- Joins a tubular leg to the underside of a drone's frame plate.
- Datum: drone's centre on that underside; seen from the front, x right, y rear. This is the rear right seat; turned half round, it also serves front left.
- The leg's axis starts at (110, 82), leans out 20° and splays 7° rearwards.
- Leg: square tube, 23 mm inside, 25.4 mm outside. It begins 14 mm down the axis and has an M5 cross bolt 38 mm down, from its outer face to its inner one.
- Plate threads, M4: (99, 102), (115, 101.5), (99, 61), (120, 61).
- The body cover leaves an opening of x 91.5–129.5, y 53.5–109, its outer rear corner cut off.
- Hard landing: 284 N upwards at the foot, 509 mm down the axis. The tank steadies the leg 227 mm down.
- Wet, −10 to 45 °C. 4,000 a year.

The seat turns a level plate into a leaning leg, a compound angle that moulding gives free. PA6-GF30 carries the load and doesn't corrode against the tube.

Lean and splay together tilt the leg 21°. Across it, the landing pushes 284 × 0.36 = 102 N at the foot. With the tank as support, the seat sees 102 × (509 − 227) / 227 = 127 N sideways. A 4 mm flange with four M4 screws spreads it.

The plug is 22.6 mm square and 34 mm long, tapering slightly, so it enters the tube easily. A shoulder above it stops the leg.

Two tapering cores from the top leave 2.8 mm walls in the plug and a web between them, 2 mm thick at the top and 2.8 mm at the bolt. The web lies along the cross bolt and takes its squeeze; an empty box would cave in. The bolt and screw holes are drilled afterwards, since they don't lie along the mould's draw. A drop test must confirm the plug.

The part in build123d (millimetres):

```python
"""Leg seat right. The origin is where the leg's axis meets the plate's underside, at (110, 82) from the drone's centre; z runs up the leg, x points outwards."""

import math
from functools import cache
from build123d import *

ARM_Z = 520                                # arm axes over the floor
LOWER_PLATE_T = 3.04
SADDLE_H = 23
DECK_LOW = ARM_Z - SADDLE_H
LEG = 25.4
LEG_R = 3
LEG_LEAN, LEG_SPLAY = 20, 7
LEG_TOP = (110, 82, DECK_LOW - LOWER_PLATE_T)
SKID_Z = 19
LEG_SPAN = (LEG_TOP[2] - SKID_Z) / math.cos(math.radians(LEG_LEAN)) / math.cos(math.radians(LEG_SPLAY))
LEG_FROM, LEG_TO = 14, LEG_SPAN - 18       # down the leg's axis
LEG_BOLTS = (38, LEG_TO - 20)
PLUG, PLUG_L = 22.6, 34
SEAT_T = 4
SEAT_FLANGE = [(93, 55), (127, 55), (126, 97), (114, 107.5), (93, 107.5)]
SEAT_SCREWS = [(99, 102), (115, 101.5), (99, 61), (120, 61)]
LEG_BOLT_HOLE = 5.3
UP = (Align.CENTER, Align.CENTER, Align.MIN)
X = Vector(1, 0, 0)
Z = Vector(0, 0, 1)


def facing(point, direction):
    """A place whose z points along direction."""
    return Plane(origin=point, z_dir=direction).location


def level(x=0, y=0, z=0):
    return Plane((x, y, z))


def boss(start, direction, d, length, mode=Mode.ADD):
    with Locations(facing(start, direction)):
        Cylinder(d / 2, length, align=UP, mode=mode)


def bore(start, direction, d, length):
    boss(start, direction, d, length, Mode.SUBTRACT)


def profile(points, plane=Plane.XY, r=0, inset=0):
    """A closed outline, drawn in by inset, with corners of radius r."""
    turn = sum(a[0] * b[1] - a[1] * b[0] for a, b in zip(points, [*points[1:], points[0]]))
    with BuildSketch(plane) as sketch:
        Polygon(*(points if turn > 0 else points[::-1]), align=None)
        if inset:
            offset(amount=-inset, kind=Kind.INTERSECTION)
        if r:
            fillet(sketch.vertices(), r)
    return sketch.sketch


def rounded(w, h, r, plane=Plane.XY):
    with BuildSketch(plane) as sketch:
        if 2 * r >= min(w, h):
            SlotOverall(max(w, h), min(w, h), rotation=0 if w > h else 90)
        else:
            RectangleRounded(w, h, r)
    return sketch.sketch


def leg_place(sx, sy):
    """z runs up the leg, from the underside of the lower plate."""
    return Pos(sx * LEG_TOP[0], sy * LEG_TOP[1], LEG_TOP[2]) * Rot(0, -sx * LEG_LEAN, 0) * Rot(sy * LEG_SPLAY, 0, 0)


CORNERS = [(1, 1), (-1, -1), (-1, 1), (1, -1)]
LEGS = [leg_place(*c) for c in CORNERS]


def seat_plane(depth):
    """A level plane, depth under the lower plate, in the frame of the rear right leg."""
    return Plane(LEGS[0].inverse() * Pos(0, 0, LEG_TOP[2] - depth))


@cache
def seat_room():
    """Two cores; the web between them bears the bolt's squeeze."""
    inside, web = PLUG - 5, 1.8
    with BuildPart() as room:
        for s in (1, -1):
            extrude(rounded(inside, (inside - web) / 2, 2, level(0, s * (inside + web) / 4, 12)), -12 - LEG_FROM - PLUG_L + 3, taper=0.6)
    return room.part


@cache
def make_leg_seat_right(drilled=True):
    """A level flange under the lower plate and a hollow plug in the top of the leg."""
    with BuildPart() as seat:
        extrude(rounded(LEG + 0.6, LEG + 0.6, LEG_R, Plane.XY.offset(10)), -10 - LEG_FROM, taper=0.6)
        split(bisect_by=seat_plane(0), keep=Keep.BOTTOM)
        extrude(profile(SEAT_FLANGE, seat_plane(SEAT_T / 2), r=3), SEAT_T / 2 / seat_plane(0).z_dir.Z, dir=Z, both=True)
        extrude(rounded(PLUG, PLUG, LEG_R - 1, Plane.XY.offset(-LEG_FROM)), -PLUG_L, taper=0.5)
        chamfer(seat.faces().sort_by(Axis.Z)[0].edges(), 0.8)
        add(seat_room(), mode=Mode.SUBTRACT)
        if drilled:
            bore((-LEG, 0, -LEG_BOLTS[0]), X, LEG_BOLT_HOLE, 2 * LEG)
            for point in SEAT_SCREWS:
                bore(seat_plane(-1).from_local_coords(point), -seat_plane(0).z_dir, 4.5, SEAT_T + 1.5)
    return seat.part


result = make_leg_seat_right()
```
